The pedestal of our palletizing robot needs a guard round its rear 180°; a second guard closes the front. Heights are from the floor, angles from straight back.

The base has a turned seat, 864 mm in diameter, from 122 to 154 high. It has M6 threads at 138 high, at ±40° and ±80°. Above, a disc on the turning column passes at 571. Two connector boxes stand out through the guard: together they reach 164 to each side of the middle, and from 178 to 314 high.

The guard goes on last, from behind, with the column and the boxes already in place. It keeps hands away from a swinging stop lever inside. The hall is dusty and wet. One fitter should be able to lift it. We need 300 a year.

Since the column is already on, the guard has to come in from the side, so it is a half shell and not a ring. I roll it from 3 mm DC01 sheet, cut flat by laser with all its holes, and powder-coat it.

Inside it measures 864 to lie on the seat. It runs from 122 to 567 high, which leaves about 4 mm under the turning disc. It covers 179.8°, so that coating and rolling errors don't make the two guards collide at the seams.

The window for the boxes spans 23.2° to each side and runs from 172 to 320 high. Its edges lie about 170 mm from the middle, which leaves 6 mm all round the boxes. That lets in no more than a fingertip, and the guard still slides on over the boxes. A window of 27° to each side, from 156 to 334 high, would be easier to fit but would leave 32 mm beside them and 20 to 22 above and below. That is too much: a slot over 20 mm wide lets an arm through, and the stop lever swings within 200 mm of it. Four 6.6 holes take the M6 screws. At roughly 13 kg one person can hold it. The long outer edges are broken by 0.3 mm, because hands meet them.

The part in CadQuery (millimetres):

```python
"""Back drum, the rear guard. z is the height from the floor; straight back lies at 89.9 degrees from +x, close to +y."""

import math
import cadquery as cq

BREAK = 0.3  # off the cut edges that a hand meets
CLEAR = {3: 3.4, 4: 4.5, 5: 5.5, 6: 6.6, 8: 9, 10: 11, 12: 13.5, 16: 17.5, 20: 22, 24: 26}


def polar(radius, angle):
    return radius * math.cos(math.radians(angle)), radius * math.sin(math.radians(angle))


FOOT_HIGH = 122
DRUM_D, DRUM_SHEET, DRUM_TOP, DRUM_SEAT = 870, 3, 567, 32
DRUM_INSIDE = DRUM_D - 2 * DRUM_SHEET
DRUM_SCREW_ANGLES = (-80, -40, 40, 80)  # back half
DRUM_SCREW_Z = FOOT_HIGH + DRUM_SEAT / 2
DRUM_GAP, DRUM_NOTCH = 0.1, (23.2, 172, 320)  # degrees at each seam; half angle, bottom and top of the window for the boxes, 6 mm clear of them to keep hands out

half = (
    cq.Workplane("XZ")
    .moveTo(DRUM_INSIDE / 2, FOOT_HIGH)
    .rect(DRUM_SHEET, DRUM_TOP - FOOT_HIGH, centered=False)
    .revolve(180 - 2 * DRUM_GAP, (0, 0, 0), (0, 1, 0))
)

screw_hole = (
    cq.Workplane("YZ", origin=(DRUM_D / 2, 0, DRUM_SCREW_Z))
    .circle(CLEAR[6] / 2)
    .extrude(5, both=True)
)
for angle in DRUM_SCREW_ANGLES:
    half = half.cut(screw_hole.rotate((0, 0, 0), (0, 0, 1), angle + 90 - DRUM_GAP))

spread, low, high = DRUM_NOTCH
notch = (
    cq.Workplane("XY", origin=(0, 0, low))
    .polyline([(0, 0), polar(DRUM_D, 90 - DRUM_GAP - spread), polar(DRUM_D, 90 - DRUM_GAP + spread)])
    .close()
    .extrude(high - low)
)
half = half.cut(notch)

# the rims, seams and window of the outer skin, not its screw holes
skin = half.faces().sort(lambda face: face.Area())[-1]
half = skin.edges("%LINE or %CIRCLE").chamfer(BREAK)  # linished

result = half
```
